To trim a pool robot so that it just sinks, two equal weights of at least 0.22 kg each are screwed to the floor of its sealed, dry electronics box, one on each side. Each has a space 31 mm wide between a circuit board's edge and the box's wall, 60 mm long and 35 mm high under the leads, and is held by two 3.5 x 32 mm thread-forming screws, 12 mm apart along its length, which need 6 mm of thread in the floor; its pilot holes are blind, to keep the box sealed, and 8 mm deep. The weights must not come loose when the robot is dropped; 60,000 a year are wanted as cheaply as possible.

Steel is dense enough here: 0.22 kg is 28 cm³, and the space holds twice that. The box is dry, so mild steel with zinc plating will do and stainless would only add cost.

The cheapest shape is a piece of stock bar. Square bar of 25.4 mm fits the 31 mm width. With the screws' heads on its top face, it would leave 32 - 25.4 = 6.6 mm of each screw in the floor. About 3 mm of that is the screw's point, so only 3.6 mm would be full thread, 2.4 mm short of the 6 mm asked. The heads are therefore sunk 2.6 mm into the block. Sawn to 48 mm, it weighs 25.4 x 25.4 x 48 mm x 7.85 g/cm³ = 243 g, less 7 g for the holes and their counterbores.

Two 4 mm holes, 12 mm apart, are drilled through in a jig. They clear the 3.5 mm screws. A step drill cuts their counterbores in the same stroke, 8 mm wide and 2.6 mm deep, for the heads. These put 9.2 mm of each screw in the floor, 6.2 mm of it full thread. Nothing else is machined on the block. In pilot holes 8 mm deep the screws would strike the bottom before their heads bear, so the box's designer is asked to make the holes 10 mm deep, with the bosses under the floor 2 mm longer to keep them closed; the bosses then still end 1 mm above the robot's chassis. If a machine comes out heavy, the block can be sawn shorter without changing the box.

CAD program (CadQuery, mm):

```python
"""Ballast."""

import cadquery as cq

SIDES = (1, -1)
BALLAST = (25.4, 48, 25.4)
BALLAST_PITCH = 12
BALLAST_HOLE = 4
BALLAST_SINK = (8, 2.6)  # counterbores for the screws' heads: diameter, depth

result = (
    cq.Workplane("XY")
    .box(*BALLAST, centered=(True, True, False))
    .faces(">Z")
    .workplane(origin=(0, 0, BALLAST[2]))
    .pushPoints([(0, e * BALLAST_PITCH / 2) for e in SIDES])
    .cboreHole(BALLAST_HOLE, *BALLAST_SINK)
)
```
